On steep descents the tail of a robotic mower becomes too light. A weight low down in the tail keeps its rear wheel on the ground.

Measure from the point midway between two plastic bosses, at the height of the seats around them.

- Mass: at least 0.45 kg.
- Bosses: 70 mm to the left and right, 19.6 mm high, tapering from 8.8 mm at the seat to 8.4 mm at the top. Each takes a 4.2 mm thread-forming screw with a 15 mm washer.
- Seats: crossed ribs reaching 10 mm from each boss's axis.
- Room: 13 mm forward, 11 mm back, 90 mm to each side, 30 mm up.
- Jolts of 5 g must not loosen it.
- Surroundings: a closed box beside circuit boards, with some condensation.
- Quantity: 60,000 a year, at the lowest price per kilogram.

Mass at the lowest price means steel bar, with as little work on it as possible. A 20 × 20 mm square bar cut to 170 mm and drilled twice weighs 65 cm³ × 7.85 = 0.51 kg. It fits the room with 1 mm to spare behind it and 5 mm at each end.

The height follows from the bosses. At 20 mm the bar stands 0.4 mm above them, so each washer clamps the steel onto its ribs instead of bottoming on plastic. That takes cold-drawn bar, which is at most 0.13 mm under size. Hot-rolled bar is cheaper but may be 0.5 mm under; it would then end 0.1 mm below the bosses' tops and lie loose.

The bosses pass through 9.5 mm holes, which leaves 0.35 mm a side at their widest point for errors in hole spacing. At 5 g the bar pulls with 25 N, shared by two screws.

The bar is sawn, drilled in a jig and tumbled, since sharp edges would cut into leads nearby. Zinc plating stops condensation from rusting it over the boards.

The part in CadQuery (millimetres):

```python
"""Counterweight. A length of square bar.

The origin lies 277 mm forward of the point midway between the bosses, at the height of the seats; x runs to the tail, y to the right and z up.
"""

import cadquery as cq

SIDES = (-1, 1)
WEIGHT = (20, 170, 20)
WEIGHT_X = 277
WEIGHT_SCREW = (WEIGHT_X, 70)
WEIGHT_HOLE = 9.5


def pairs(points):
    """Each point and its mirror image in y."""
    return [(p[0], side * p[1], *p[2:]) for p in points for side in SIDES]


weight = (
    cq.Workplane("XY")
    .center(WEIGHT_X, 0)
    .box(*WEIGHT, centered=(True, True, False))
    .faces(">Z")
    .workplane(origin=(0, 0, 0))
    .pushPoints(pairs([WEIGHT_SCREW]))
    .hole(WEIGHT_HOLE)
)

result = weight
```
